Two rockers flap the four wings of a toy bird, and both turn on this one pin. It is held at its rear end only.

- Datum: front face of the frame's moulded tube, glass-filled nylon, 3.4 mm outside and 5.2 mm deep. Its hole is made to suit, but that plastic cracks under a heavy press fit.
- Two acetal hubs sit one behind the other ahead of the datum, each 4.4 mm long and 3.8 mm outside, bored to suit. They need 0.1 mm of float at each face.
- The pin must keep the hubs on and set their float without adjustment.
- Two links push on the rockers together, 10.6 N in all, in a plane 9.15 mm ahead of the datum. The force reverses 14.5 times a second.
- Trace of grease; outdoor toy.
- 100,000 pins a year.

Bending decides this pin: 10.6 N x 9.15 mm = 97 N mm at the tube's face, to and fro at every beat. In a 1.5 mm shank that is 97 / 0.331 = 290 MPa, before the rise at the corner. So it is 420 stainless, cold headed, hardened and ground. The corner's fatigue life has to be tested.

The journal is 1.7 mm, which leaves about 1 mm of wall in the hubs. It is 9.1 mm long: two hubs of 4.4 mm and three floats of 0.1 mm. A shoulder steps down to the shank and stops on the tube, so pressing the pin home sets the float. A 2.3 mm head keeps the front hub on.

The shank goes 4.6 mm into the tube. Against a 1.49 mm hole it has only 0.01 mm of press, which spares the glass-filled plastic; a knurl gives the grip. Its end is bevelled to find the hole.

CAD program (CadQuery, mm):

```python
"""Pivot pin."""

import math
import cadquery as cq


def tan(a):
    return math.tan(math.radians(a))


PLAY = 0.1  # end float
HUB_L = 4.4
PIVOT_PIN = (1.7, 1.5, 4.6)
PIN_HEAD_LAP, PIN_HEAD_T, PIN_POINT = 0.3, 0.4, 0.3
PIVOT_JOURNAL = 2 * HUB_L + 3 * PLAY


def pin_profile(upper, upper_d, lower_d, lower):
    """Radius and height, from the top of the head round to the point; z = 0 is under the head."""
    head, length = upper_d / 2 + PIN_HEAD_LAP, upper + lower
    return [(0, PIN_HEAD_T), (head - PIN_HEAD_T / 2, PIN_HEAD_T), (head, PIN_HEAD_T / 2), (head, 0), (upper_d / 2, 0), (upper_d / 2, -upper), (lower_d / 2, -upper),
            (lower_d / 2, PIN_POINT - length), (lower_d / 2 - PIN_POINT * tan(30), -length), (0, -length)]


def pin(*sizes):
    return cq.Workplane("XZ").polyline(pin_profile(*sizes)).close().revolve(360, (0, 0, 0), (0, 1, 0))


result = pin(PIVOT_JOURNAL, *PIVOT_PIN)
```
